- Closes the battery and motor housing of a pool robot: IP68 at 2 m, 290 N of water load.
- Datum: pump axis; heights above the pool floor.
- Can: rim at 84.7 mm, 3 mm wide, 65 mm in radius, with a switch block 42 mm wide reaching x = -91. Eight screw bosses at 71.5 mm radius (±19, ±57, ±95, ±133°), ending at 82 mm, and two lugs at (-82, ±29.5), ending at 84.6 mm, with their screws from below.
- O-ring cord: 3 mm.
- Motor: pilot 13 mm, up to 85.5 mm; shaft 5 mm, up through a 5 x 16 x 7 lip seal.
- Steel motor plate: top at 83 mm, four screws at 42 mm radius on the diagonals.
- The unit hangs from four dome posts, ending at 91.5 mm, 81 mm out on the diagonals.
- Inlet ring: four 3.4 mm legs at 30.4 mm radius (82, 172, 262, 352°), ending at 90 mm.
- Hall sensor inside: 4.1 mm wide, at (-82, 0).
- 60,000 a year.

Two seals decide this part: the O-ring round the edge and the lip on the shaft.

For the O-ring, the underside lies at 87 mm, so the 3 mm cord is squeezed to 2.3 mm, or 23%. The groove is 3.8 mm wide, and small pips in its walls hold the ring while the lid is turned over. They taper, so at 0.5 mm proud they would leave 2.96 mm at the cord's middle: a pinch of 0.04 mm, less than the cord's own tolerance of about 0.1 mm. They therefore stand 0.6 mm out of the walls, which leaves 2.76 mm and pinches even a 2.9 mm cord by 0.14 mm. Ears for all ten screws stand outside the seal, so no screw hole needs sealing.

For the shaft, the lip seal sits in a turret, straight above the 13.1 mm bore for the motor's pilot. The mould's two pins for these meet in line, so the lip runs true to the shaft.

A 3 mm ABS top alone would bow under 290 N. Eight ribs reach down to the steel plate and share the load with it. Bosses between them take the plate's screws.

Four more ears hang the unit from the dome. Sockets on top hold the inlet ring's legs, and two short ribs inside locate the Hall sensor.

The model, in CadQuery:

```python
"""Housing lid."""

from math import cos, radians, sin, sqrt, tan
import cadquery as cq

WALL, THIN_WALL, RIB = 3, 2.5, 2
DRAFT, RIB_DRAFT = 1, 0.5
PILOT, CLEAR, BOSS, COUNTERBORE = 2.45, 3.2, 7, 6.6  # for 2.9 mm thread-forming screws
DIAGONALS = (45, 135, 225, 315)
POST_R = 81
BLOCK_POST = (-82, 29.5)
FOOT_X = 83.5
LEG_R = 30.4
LEG_D = 3.6
LEG_ANGLES = (82, 172, 262, 352)
MOTOR_Z = 81
MOTOR_PILOT = 13
SHAFT_D = 5
SEAL_D = 16
SEAT_LAND = 2.8  # so much of the seal's seat is straight; the rest leads in
PLATE_T = 2
PLATE_SCREW_R = 42
CAN_R = 65
BLOCK_X, BLOCK_W = 91, 42
LID_Z, SKIRT_Z, EAR_Z, EAR_D, TURRET_D, TURRET_Z = 90, 82, 91.5, 11.5, 22, 97.5
LID_SCREW_R = 71.5
LID_SCREW_ANGLES = (19, 57, 95, 133, 227, 265, 303, 341)
LID_RIB_R = 57
LID_RIBS = 8
CAN_LUG_TOP_Z = 84.6
PIP_D, PIP_PROUD, PIP_H = 1.6, 0.6, 2  # pips keep the O-ring in its groove while the lid is put on


def polar(radius, angle):
    return radius * cos(radians(angle)), radius * sin(radians(angle))


RING_POSTS = [polar(POST_R, angle) for angle in DIAGONALS]
BLOCK_POSTS = [(BLOCK_POST[0], side * BLOCK_POST[1]) for side in (1, -1)]
LID_SCREWS = [polar(LID_SCREW_R, angle) for angle in LID_SCREW_ANGLES]
PLATE_SCREWS = [polar(PLATE_SCREW_R, angle) for angle in DIAGONALS]
LEGS = [polar(LEG_R, angle) for angle in LEG_ANGLES]


def level(z):
    return cq.Workplane("XY", origin=(0, 0, z))


def placed(body, points):
    """Copies of the body at the points."""
    return cq.Workplane("XY").pushPoints(points).eachpoint(lambda place: body.val().moved(place))


def turned(*points):
    """The (radius, z) outline, revolved about z."""
    return cq.Workplane("XZ").polyline(points).close().revolve(360, (0, 0, 0), (0, 1, 0))


def peg(d, z0, z1, angle=DRAFT):
    """A boss or core pin that is d across at z0 and narrows toward z1."""
    return turned((0, z0), (d / 2, z0), (d / 2 - abs(z1 - z0) * tan(radians(angle)), z1), (0, z1))


def bore(d, z0, z1, lead=0.4, angle=RIB_DRAFT):
    """A hole from its mouth at z0 to z1, with a lead-in; a seat that grips has no draft angle."""
    end = d / 2 - abs(z1 - z0) * tan(radians(angle))
    return turned((0, z0), (d / 2 + lead, z0), (d / 2, z0 + (lead if z1 > z0 else -lead)), (end, z1), (0, z1))


def keyhole(grow, z0, z1):
    """The sealed housing with its switch block, grown by grow at z0; it narrows toward z1."""
    r, x, y = CAN_R + grow, BLOCK_X + grow, BLOCK_W / 2 + grow
    neck, corner = 6 - grow, 6.5 + grow  # fillet radii
    neck_y = y + neck
    neck_x = sqrt((r + neck) ** 2 - neck_y**2)
    touch_x, touch_y = neck_x * r / (r + neck), neck_y * r / (r + neck)
    return (
        level(z0)
        .moveTo(r, 0)
        .threePointArc((0, r), (-touch_x, touch_y))
        .tangentArcPoint((-neck_x, y), relative=False)
        .lineTo(corner - x, y)
        .tangentArcPoint((-x, y - corner), relative=False)
        .lineTo(-x, corner - y)
        .tangentArcPoint((corner - x, -y), relative=False)
        .lineTo(-neck_x, -y)
        .tangentArcPoint((-touch_x, -touch_y), relative=False)
        .threePointArc((0, -r), (r, 0))
        .close()
        .extrude(z1 - z0, taper=DRAFT)
    )


def block_ears(width, root, z0, z1):
    """The two ears beside the switch block, from y = root outward."""
    x, y = BLOCK_POST
    return (
        level(z0)
        .moveTo(x + width / 2, root)
        .lineTo(x + width / 2, y)
        .threePointArc((x, y + width / 2), (x - width / 2, y))
        .lineTo(x - width / 2, root)
        .close()
        .extrude(z1 - z0, taper=DRAFT)
        .mirror("XZ", union=True)
    )


def groove_pips():
    """Pairs of places in the two walls of the O-ring's groove."""
    reach = WALL / 2 + 0.4 + PIP_D / 2 - PIP_PROUD
    ring = [polar(CAN_R - WALL / 2 + side * reach, angle) for angle in LID_SCREW_ANGLES for side in (1, -1)]
    block = [(BLOCK_POST[0] + 6, end * (BLOCK_W - WALL) / 2 + side * reach) for end in (1, -1) for side in (1, -1)]
    return ring + block


def make_housing_lid():
    under = LID_Z - WALL
    lid = (
        keyhole(WALL, SKIRT_Z, LID_Z)
        .union(placed(peg(EAR_D, SKIRT_Z, EAR_Z), LID_SCREWS + RING_POSTS))
        .union(block_ears(EAR_D, BLOCK_W / 2 + 1, CAN_LUG_TOP_Z, EAR_Z))
        .cut(block_ears(EAR_D + 0.8, BLOCK_W / 2 - 2, SKIRT_Z, CAN_LUG_TOP_Z))
        .union(level(SKIRT_Z).polarArray(POST_R - 9, -45, 90, 2).rect(12, 3.6).extrude(LID_Z - SKIRT_Z, taper=DRAFT))
        .cut(keyhole(0.4, SKIRT_Z, under))
    )

    # the inner wall of the O-ring's groove
    inner_wall = keyhole(-WALL - 0.4, under, SKIRT_Z + 1).cut(keyhole(-WALL - 2.2, SKIRT_Z + 1, under))
    lid = lid.union(inner_wall).union(placed(peg(PIP_D, under, under - PIP_H, 3), groove_pips()))

    coring = peg(EAR_D - 2.6, CAN_LUG_TOP_Z, EAR_Z - WALL).cut(peg(BOSS - 0.9, EAR_Z - WALL, CAN_LUG_TOP_Z))
    lid = (
        lid.cut(placed(peg(COUNTERBORE, EAR_Z, SKIRT_Z + WALL), LID_SCREWS))
        .cut(placed(peg(COUNTERBORE, SKIRT_Z, EAR_Z - WALL), RING_POSTS))
        .cut(placed(peg(CLEAR, SKIRT_Z, EAR_Z, 0), LID_SCREWS + RING_POSTS))
        .cut(placed(bore(PILOT, CAN_LUG_TOP_Z, EAR_Z), BLOCK_POSTS))
        .cut(placed(coring, BLOCK_POSTS))  # coring round the boss
    )

    # turret with the lip seal's seat, and in line under it the bore for the motor's pilot
    plate_top, seat, throat = MOTOR_Z + PLATE_T, SEAL_D / 2, SHAFT_D / 2 + 1
    seal_seat = turned(
        (0, under),
        (throat, under),
        (throat, LID_Z),
        (seat - 0.05, LID_Z),
        (seat - 0.05, LID_Z + SEAT_LAND),
        (seat + 0.02, TURRET_Z - 0.4),
        (seat + 0.4, TURRET_Z),
        (0, TURRET_Z),
    )
    lid = (
        lid.union(peg(TURRET_D, LID_Z, TURRET_Z))
        .union(peg(MOTOR_PILOT + 2 * THIN_WALL, under, plate_top))
        .cut(bore(MOTOR_PILOT + 0.1, plate_top, under, angle=0))
        .cut(seal_seat)
    )

    # ribs and bosses for the motor plate, the Hall sensor's slot, sockets for the inlet ring's legs
    ribs = (
        level(under)
        .polarArray((seat + LID_RIB_R) / 2, 180 / LID_RIBS, 360, LID_RIBS)
        .rect(LID_RIB_R - seat, RIB)
        .extrude(plate_top - under, taper=DRAFT)
    )
    sensor_slot = (
        level(under)
        .pushPoints([(-FOOT_X + 1.5, 2.85), (-FOOT_X + 1.5, -2.85)])
        .rect(4, 1.4)
        .extrude(-2, taper=DRAFT)
    )
    return (
        lid.union(ribs)
        .union(placed(peg(BOSS, under, plate_top), PLATE_SCREWS))
        .union(placed(peg(BOSS, LID_Z, LID_Z + 3.5), PLATE_SCREWS))
        .cut(placed(bore(PILOT, plate_top, LID_Z + 1.5), PLATE_SCREWS))
        .union(sensor_slot)
        .union(placed(peg(LEG_D + 4, LID_Z, LID_Z + 3), LEGS))
        .cut(placed(bore(LEG_D, LID_Z + 3, LID_Z, 0.3, 0), LEGS))
    )


result = make_housing_lid()
```
